- Carries two folding propeller blades on a motor.
- Datum: rotor axis, at the motor's top face.
- Motor: 10 mm centring boss, 4 high; four M4 threads on a 25 mm circle, with the screws coming from above.
- Blades: round roots 28 mm across and 8 thick, turning on 8 mm steel sleeves at 30 mm either side of the axis. An M5 screw passes down through each sleeve.
- Each root lies between two 1 mm washers, with 0.9 mm more for a spring washer.
- A flat cap closes the top and takes about half of the blade pull.
- At 3,900 rpm each blade pulls outward with 1.75 kN; lift is 140 N, torque 6.5 N m.
- 800 a year, two of each four turning the opposite way.

The blades load this part in two ways: they pull outward, and their lift bends it. The hub takes about half of 1.75 kN at each pivot. The base is 8 mm thick and the M5 screw reaches 6 mm into it, so that is 875 / (6 x 5) = 29 MPa. Lift is the smaller force but has a long lever: 70 N a blade, at three quarters of the propeller's 381 mm radius, acts 270 mm out from the end of the middle block. That is 18.9 N m, and if the base bore it alone, 18,900 / (32 x 8² / 6) = 55 MPa. Bending therefore decides the base; 6061-T6 yields at about 275 MPa, five times as much.

The base is a 32 mm wide bar with round ends about the two pivots. The M5 screws thread into it, so no nuts are needed near the motor. Between the blades stands a block 31.6 mm long. It rises 10.9 mm above the base, the sum of root, washers and spring gap, so the cap clamps on metal and the spring washer alone sets the blades' friction. The block clears the roots by 0.2 mm.

A 10 mm bore centres the hub on the motor's boss, and four holes pass the M4 screws. It is milled from 6061-T6 for true faces and a close bore. Being symmetrical, it fits both directions of rotation.

The part in CadQuery (millimetres):

```python
"""Prop hub."""

import cadquery as cq

CLEAR = {3: 3.4, 4: 4.5, 5: 5.5}
LEAD_IN = 0.4
HUB_PCD = 25
HUB_PILOT = 10
HUB_W = 32
HUB_BASE = 8
HUB_BLOCK = 31.6
BLADE_PIVOT = 30
BLADE_T = 8
THRUST_T = 1
BLADE_SCREW = 5
WAVE_GAP = 0.9
HUB_GAP = BLADE_T + 2 * THRUST_T + WAVE_GAP

block = cq.Workplane("XY").box(HUB_BLOCK, HUB_W, HUB_BASE + HUB_GAP, centered=(True, True, False))

hub = (
    cq.Workplane("XY")
    .slot2D(2 * BLADE_PIVOT + HUB_W, HUB_W)
    .extrude(HUB_BASE)
    .union(block)
    .faces("<Z")
    .workplane(origin=(0, 0, 0))
    .cskHole(HUB_PILOT, HUB_PILOT + 2 * LEAD_IN, 90)
    .faces("<Z")
    .workplane(origin=(0, 0, 0))
    .polarArray(HUB_PCD / 2, 45, 360, 4)
    .hole(CLEAR[4])
    .faces("<Z")
    .workplane(origin=(0, 0, 0))
    .pushPoints([(BLADE_PIVOT, 0), (-BLADE_PIVOT, 0)])
    .hole(BLADE_SCREW)
)

result = hub
```
